- Holds a sprung feeler and its switch in the hub of a grasping drone. An object that pushes the feeler up frees the switch.
- Datum: feeler axis, on the top face of the hub's floor; Z up.
- Floor: 2 mm sheet with a 12.3 mm centre hole, and 2.4 mm holes 10 mm either side on Y. A 4 mm wide slot runs from the centre hole to X 30, for the switch's terminals.
- Feeler sleeve: 9.05 mm outside, 37.5 mm long, its top at Z 7.5. It must sit tight and upright.
- Feeler stem: 3.9 mm, passing up through the sleeve. A 24 mm disc on it comes to rest at Z 9.
- Microswitch: 12.8 × 6.5 × 5.8 mm, two 2 mm holes 6.5 mm apart. Its plunger's free top is 5.9 mm above the holes, 11.2 mm out on X. It switches after 0.4 mm. Its terminals reach 5 mm below the holes.
- Spring force up to 3.3 N. After 18 mm of lift the feeler's shoulder stops against the sleeve, which then takes the object's whole push: 88 N if the drone lands on it at 3 g.
- Ten a year.

One piece should hold sleeve, disc stop and switch, because the switch works within tenths of a millimetre. I print it upright in PA12, for a round bore, and ream the sleeve's seat to 9 mm. The sleeve then presses in with 0.05 mm. If the seat were printed at its finished 9 mm, a print 0.2 mm over size would leave the reamer nothing to cut and the sleeve 0.15 mm loose. So the bore is printed at 8.6 mm, and such a print still leaves 0.2 mm to cut. Even a machine reamer has a bevelled tip, which leaves about the last millimetre of a blind bore too narrow, and the sleeve would stick there, short of its stop. The top 1.5 mm of the seat is therefore printed 9.4 mm wide, clear of the sleeve.

The seat is in a 12 mm collar that passes down through the floor to Z −7, which gives the sleeve 13 mm of hold below the wider end. A 1.5 mm roof stops the sleeve at Z 7.5, and its top face at Z 9 is the disc's rest. The stem runs free in a 4.6 mm hole there. When the feeler is pushed home, the sleeve presses on the roof with 88 N, about 1.4 mm in from the wall of the wider end. That is 88 / (π × 9.4) × 1.4 = 4.2 N mm per mm, and 6 × 4.2 / 1.5² = 11 MPa in bending, where PA12 bears over 40. Each of the foot's two screws then pulls with 44 N, about 1 MPa along 6 mm of thread.

A foot with two pilot holes, 20 mm apart, takes thread-forming screws through the floor.

The switch stands against a 2.5 mm wall beside the collar. Its holes sit at Z 3.7, where the resting disc holds the plunger down by 0.6 mm. Print tolerance could use up the 0.2 mm to spare, so the wall has slots that let the switch be set by 0.8 mm up or down.

CAD program (FreeCAD, mm):

```python
"""Probe guide. Its collar passes through the hub's floor; the switch stands toward +x."""

import FreeCAD as App
import Part
from FreeCAD import Vector

M2_CLEAR = 2.4
SMALL_PILOT = 1.7
SMALL_PILOT_L = 7
LEAD_IN = 0.4
FIT = 0.3  # play of a printed seat
HUB_Z = 222
SLEEVE_D, SLEEVE_Z, COLLAR_D, COLLAR_Z = 9, 192, 12, 215
SLEEVE_BORES = (6, 4)
SEAT_PRINT_D = 8.6  # reamed to SLEEVE_D after printing
SEAT_END = (9.4, 1.5)  # diameter and height of the relief for the reamer's tip
GUIDE_H, GUIDE_ROOF, GUIDE_SCREWS, GUIDE_FOOT, GUIDE_WALL = 9, 1.5, 20, (6, 8), 2.5
SWITCH_L = 12.8
SWITCH_T = 5.8
SWITCH_PITCH = 6.5
SWITCH_FREE = 5.9
SWITCH_PRESS = 0.6
SWITCH_SET = 0.8
SWITCH_R = COLLAR_D / 2 + FIT + SWITCH_L / 2
SWITCH_Z = HUB_Z + GUIDE_H + SWITCH_PRESS - SWITCH_FREE


def slot(pitch, width, height):
    """A slot along y, centred on the origin and extruded up from z = 0."""
    r, h = width / 2, pitch / 2
    edges = [
        Part.Arc(Vector(r, h, 0), Vector(0, h + r, 0), Vector(-r, h, 0)),
        Part.LineSegment(Vector(-r, h, 0), Vector(-r, -h, 0)),
        Part.Arc(Vector(-r, -h, 0), Vector(0, -h - r, 0), Vector(r, -h, 0)),
        Part.LineSegment(Vector(r, -h, 0), Vector(r, h, 0)),
    ]
    wire = Part.Wire([e.toShape() for e in edges])
    return Part.Face(wire).extrude(Vector(0, 0, height))


SLEEVE_L = HUB_Z + GUIDE_H - GUIDE_ROOF - SLEEVE_Z
SWITCH_SCREWS = [s * SWITCH_PITCH / 2 for s in (-1, 1)]

foot = slot(GUIDE_SCREWS, GUIDE_FOOT[0], GUIDE_FOOT[1])
# wall for the switch
wall = Part.makeBox(SWITCH_R + SWITCH_L / 2, GUIDE_WALL, GUIDE_FOOT[1], Vector(0, SWITCH_T / 2, 0))

collar_base = Vector(0, 0, COLLAR_Z - HUB_Z)
collar_h = HUB_Z + GUIDE_H - COLLAR_Z
collar = Part.makeCylinder(COLLAR_D / 2, collar_h, collar_base)
guide = foot.multiFuse([wall, collar]).removeSplitter()

seat_r = SEAT_PRINT_D / 2
mouth_r = SLEEVE_D / 2 + LEAD_IN
guide = guide.cut(Part.makeCylinder(seat_r, SLEEVE_Z + SLEEVE_L - COLLAR_Z, collar_base))
guide = guide.cut(Part.makeCone(mouth_r, seat_r, mouth_r - seat_r, collar_base))  # 90 degrees

# relief under the roof
relief_z = SLEEVE_Z + SLEEVE_L - HUB_Z - SEAT_END[1]
guide = guide.cut(Part.makeCylinder(SEAT_END[0] / 2, SEAT_END[1], Vector(0, 0, relief_z)))
guide = guide.cut(Part.makeCylinder(SLEEVE_BORES[1] / 2 + FIT, collar_h + 1, collar_base))

for s in (-1, 1):
    guide = guide.cut(Part.makeCylinder(SMALL_PILOT / 2, SMALL_PILOT_L, Vector(0, s * GUIDE_SCREWS / 2, 0)))

for x in SWITCH_SCREWS:
    hole = slot(2 * SWITCH_SET, M2_CLEAR, GUIDE_WALL)
    hole.Placement = App.Placement(
        Vector(SWITCH_R + x, SWITCH_T / 2, SWITCH_Z - HUB_Z),
        App.Rotation(Vector(1, 0, 0), -90),
    )
    guide = guide.cut(hole)

result = guide.removeSplitter()
Part.show(result)
```
